Each of the four CO2 valve stations in a dryer stands on an aluminium base, 40 × 40 mm, and a pad has to keep heat from passing between that base and the 5 mm steel bed plate under it; 160 pads are needed a year. The base must sit 4 mm above the plate, and two M4 screws clamp it from below at (10, 12) and (−10, −12) mm from its middle, through slots that let the whole station of about 1 kg slide 4 mm either way at assembly. Two of the stations have heated needle valves at up to 60 °C, the others carry cold liquid CO2, and the plate is at about 22 °C.

The pad works as a thermal break that screws can clamp. Phenolic laminate conducts about 0.3 W/mK and stays hard under the screws, where a soft plastic or rubber would creep and let the valve shift.

With 1,570 mm² of area and 4 mm of thickness, a base at 60 °C loses 0.3 × 0.00157 × 38/0.004 = 4.5 W to the plate. Metal to metal, the plate would act as a large cooling fin for the needle's heater, and under the cold stations it could sweat.

The outline is the base's own 40 × 40 mm, with 2 mm corner radii. The base is then carried over its whole face and doesn't rock on the slotted plate, and none of its underside touches steel.

Two Ø4.5 holes clear the M4 screws. They are round, as the pad moves with the station and only the plate needs slots. The part is flat, so it is routed from 4 mm sheet and its holes are drilled, with the dust drawn off. A laser would char the laminate's edges and give off phenol and formaldehyde.

The part in OpenSCAD (millimetres):

```openscad
// Valve pad.

$fn = 96;

m4_clear = 4.5;
valve_l = 40;
valve_screws = [[10, 12], [-10, -12]];
pad_t = 4;
block_r = 2;
eps = 0.01;

module rounded(length, width, r, h) {
    linear_extrude(h)
        offset(r)
            square([length - 2 * r, width - 2 * r], center = true);
}

// Holes through a flat plate, at the x and y of each place.
module through(d, h, spots) {
    for (at = spots)
        translate([at[0], at[1], -eps])
            cylinder(d = d, h = h + 2 * eps);
}

difference() {
    rounded(valve_l, valve_l, block_r, pad_t);
    through(m4_clear, pad_t, valve_screws);
}
```
